Design the cover for the electronics of a small quadcopter, 30,000 a year. Measure from the craft's centre, at the height of its boom axes.

It mounts on four carbon booms, 3 mm square, that run out along the diagonals. The frame's sockets cover them up to 19.5 mm from centre, and on the right the frame itself reaches 23.5 mm out, just below the axes. Inside are a 30 mm square board, 7 mm up, whose rounded corners reach 20 mm out, and an antenna whose top is 14 mm up. Propeller tips pass 33 mm from centre on the diagonals. The battery, top at -3.3 mm, must slide out sideways with the cover on. The whole craft allows 27 mm above the booms.

Owners take the cover off by hand, without tools, from the tail end. It must stay on in flight and should survive falls from 1 m. Every gram shortens the flight.

With only the booms to hold on to, the canopy snaps over them. I mould it in ABS as an oval dome, 51 × 53.6 mm with a 1 mm wall; the curve stiffens the thin wall.

The rim lies 3 mm below the boom axes, just above the battery. Four slots, 3.4 mm wide, let the booms out through the skirt.

Behind each slot hangs a fork, 21 mm from centre, so it clears both the socket and the board's corner. Its shoulders rest on the boom, and a barb on each side catches 0.35 mm of the underside. The slit runs 10 mm up, which keeps the fingers' strain between 1 and 1.5% as they spread. The 4.6 mm mouth finds the boom.

The barbs' catch faces slope, so a push under the 0.7 mm thumb lip at the tail frees them, at an estimated 7 N still to be tested. Slides through the slots form the barbs.

The model, in CadQuery:

```python
"""Canopy. The origin is the middle of its rim, 3 mm below the boom axes and 1.1 mm toward the tail from the craft's centre; z is up and the nose is +y."""

import math
import cadquery as cq

BOOM_Z = 23                        # boom axis above the floor
ROTORS = {"front left": (135, -1, 42), "front right": (45, 1, -47), "rear right": (-45, -1, 42), "rear left": (-135, 1, -46)}
BEARINGS = [bearing for bearing, _, _ in ROTORS.values()]
DRAFT = 1
SEAT_PLAY = 0.05
BOOM = 3
SOCKET_BORE = BOOM + SEAT_PLAY
CANOPY_W, CANOPY_L = 51, 53.6
CANOPY_H, CANOPY_WALL = 24, 1
CANOPY_AFT = 1.1                   # it reaches further toward the tail
RIM_Z = BOOM_Z - 3
CROWN_SIDE, CROWN_TOP = 0.64, 0.6  # fullness of the dome's side and top
THUMB_LIP, THUMB_LIP_CLEAR = 0.7, 2.6
SLOT_PLAY, SLOT_MOUTH, SLOT_FLARE = 0.2, 5, 1.5
FORK_AT, FORK_T, FORK_W, FORK_SLIT = 21, 1, 5.6, 10                # spring fork over each boom
FORK_MOUTH, FORK_LEAD = 4.6, 35                     # finds a boom from 0.8 mm aside
BARB, BARB_Z, BARB_CATCH = 0.35, 1.1, 55            # about 7 N under the thumb lip lets go


def polar(radius, bearing, z=0):
    return cq.Vector(radius * math.cos(math.radians(bearing)), radius * math.sin(math.radians(bearing)), z)


def dome(inset=0):
    """The canopy's oval dome, solid; with inset, the room inside a wall of that thickness."""
    r, h = CANOPY_W / 2 - inset, CANOPY_H - inset
    lean = CROWN_SIDE * h * math.tan(math.radians(DRAFT))
    body = (
        cq.Workplane("XZ")
        .bezier([(r, 0), (r - lean, CROWN_SIDE * h), (CROWN_TOP * r, h), (0, h)])
        .lineTo(0, 0)
        .close()
        .revolve(360, (0, 0, 0), (0, 1, 0))
    )
    stretch = cq.Matrix([[1, 0, 0, 0], [0, (CANOPY_L / 2 - inset) / r, 0, 0], [0, 0, 1, 0]])
    return cq.Workplane(obj=body.val().transformGeometry(stretch))


def across_boom(bearing):
    """The middle plane of a fork: x across its boom, y up from the rim, z outboard."""
    return cq.Plane(cq.Vector(0, CANOPY_AFT, 0) + polar(FORK_AT, bearing), polar(1, bearing + 90), polar(1, bearing))


def symmetric(edge):
    return edge + [(-x, y) for x, y in reversed(edge)]


def canopy_slot(bearing):
    """The way for one boom through the skirt."""
    half, top = BOOM / 2 + SLOT_PLAY, BOOM_Z + BOOM / 2 + SLOT_PLAY - RIM_Z
    return (
        cq.Workplane(across_boom(bearing))
        .workplane(offset=FORK_T)
        .polyline(symmetric([(SLOT_MOUTH / 2, 0), (half, SLOT_FLARE), (half, top)]))
        .close()
        .extrude(CANOPY_W)
    )


def fork_pocket(bearing):
    """The boom's place in its fork: two shoulders rest on it, and two barbs catch below it."""
    half, top, under = SOCKET_BORE / 2, BOOM_Z + BOOM / 2 - RIM_Z, BOOM_Z - BOOM / 2 - RIM_Z + 0.1
    return (
        cq.Workplane(across_boom(bearing))
        .workplane(offset=-FORK_T)
        .polyline(symmetric([(half - 2 * BARB, under - 2 * BARB / math.tan(math.radians(BARB_CATCH))), (half, under), (half, top)]))
        .close()
        .extrude(CANOPY_W)
    )


def canopy_fork(bearing):
    """Two spring fingers that hang from the dome, with a flared mouth."""
    plane, pocket, throat = across_boom(bearing), fork_pocket(bearing), BOOM / 2 - BARB
    crotch = throat - FORK_SLIT * math.tan(math.radians(DRAFT / 2))
    mouth = BARB_Z - (FORK_MOUTH / 2 - throat) / math.tan(math.radians(FORK_LEAD))
    spread = CANOPY_H * math.tan(math.radians(DRAFT / 2))
    fork = (
        cq.Workplane(plane)
        .moveTo(0, mouth)
        .wedge(
            FORK_W, CANOPY_H, FORK_T,
            -spread, -spread, FORK_W + spread, FORK_T + spread,
            centered=(True, False, True),
        )
    )
    outline = symmetric([(FORK_MOUTH / 2, mouth), (throat, BARB_Z), (crotch, FORK_SLIT)])
    slit = cq.Sketch().polygon(outline + outline[:1]).vertices(">Y").fillet(crotch - 0.1)
    return fork.cut(cq.Workplane(plane).placeSketch(slit).extrude(FORK_T, both=True)).cut(pocket)


outside, hollow = dome(), dome(CANOPY_WALL)
forks = [canopy_fork(bearing) for bearing in BEARINGS]
for fork in forks:
    hollow = hollow.cut(fork)

# thumb lip between the rear booms
lip = (
    cq.Workplane("XY")
    .ellipse(CANOPY_W / 2 + THUMB_LIP, CANOPY_L / 2 + THUMB_LIP)
    .extrude(CANOPY_WALL)
    .intersect(
        cq.Workplane("XY", origin=(0, CANOPY_AFT - THUMB_LIP_CLEAR * math.sqrt(2), 0))
        .transformed(rotate=(0, 0, -135))
        .rect(CANOPY_L, CANOPY_L, centered=False)
        .extrude(CANOPY_WALL)
    )
)

canopy = outside.union(lip).cut(hollow)
for bearing in BEARINGS:
    canopy = canopy.cut(canopy_slot(bearing))

# fork tips below the rim
below = cq.Workplane("XY").rect(2 * CANOPY_W, 2 * CANOPY_L).extrude(-CANOPY_H)
for fork in forks:
    canopy = canopy.union(fork.intersect(below))

result = canopy
```
